A clear guard over a spinning sensor plate needs a foot that bonds to its polycarbonate tube, 180 mm outside and 172 inside, and comes off by hand whenever a sensor is changed. It stands on a flat cradle floor, 200 mm deep and 250 wide between two cheeks, around a spindle housing 160 mm across. On a 200 mm circle the floor has two screw heads as pegs, 7 mm across and 4 high, at 60° and 240° from the width direction, and two M5 threads for thumb screws with 18 mm collars at 120° and 300°. The cradle turns right over, so the foot holds the 0.6 kg guard upside down. The yearly quantity is 40.

The tube is polycarbonate, so the foot is too: the same solvent or adhesive bonds both, and the joint does not strain with temperature. At 40 a year it is milled from 5 mm sheet, with no mould.

The outline is a 230 mm circle, which leaves 10 mm to each cheek for lowering it in. Two flats, 198 mm apart, keep it 1 mm inside the floor's edges. The 161 mm bore drops over the spindle housing and leaves a ring under the whole wall of the tube.

Two 7.5 mm holes fit over the pegs and place the guard; the sheet is thicker than the pegs are high, so they do not stand out. Two 5.5 mm holes take the thumb screws, whose collars clear the tube by 1 mm. Upside down, each screw holds about 3 N.

The part in FreeCAD (millimetres):

```python
"""Guard flange."""

import math
import FreeCAD as App
import Part
from FreeCAD import Vector

CRADLE_W = 200
HOUSING_D = 160
GUARD_FLANGE_D = 230
GUARD_T = 5
GUARD_PCD = 200
PEG_ANGLES, KNOB_ANGLES = (240, 60), (300, 120)
CLEAR = {2: 2.4, 3: 3.4, 4: 4.5, 5: 5.5, 6: 6.6}


def polar(d, angles):
    return [Vector(d / 2 * math.cos(math.radians(a)), d / 2 * math.sin(math.radians(a)), 0) for a in angles]


def holes(points, d, depth):
    """Cutters for holes that go up from the points."""
    return [Part.makeCylinder(d / 2, depth, p) for p in points]


PEGS, KNOBS = polar(GUARD_PCD, PEG_ANGLES), polar(GUARD_PCD, KNOB_ANGLES)
GUARD_BORE, GUARD_FLATS, PEG_HOLE = HOUSING_D + 1, CRADLE_W - 2, 7.5

# Disc with two flats
r, y = GUARD_FLANGE_D / 2, GUARD_FLATS / 2
x = math.sqrt(r**2 - y**2)
outline = Part.Wire([
    Part.Arc(Vector(x, -y, 0), Vector(r, 0, 0), Vector(x, y, 0)).toShape(),
    Part.LineSegment(Vector(x, y, 0), Vector(-x, y, 0)).toShape(),
    Part.Arc(Vector(-x, y, 0), Vector(-r, 0, 0), Vector(-x, -y, 0)).toShape(),
    Part.LineSegment(Vector(-x, -y, 0), Vector(x, -y, 0)).toShape(),
])
flange = Part.Face(outline).extrude(Vector(0, 0, GUARD_T))

flange = flange.cut(Part.makeCylinder(GUARD_BORE / 2, GUARD_T))
for hole in holes(PEGS, PEG_HOLE, GUARD_T) + holes(KNOBS, CLEAR[5], GUARD_T):
    flange = flange.cut(hole)

result = flange
Part.show(result)
```
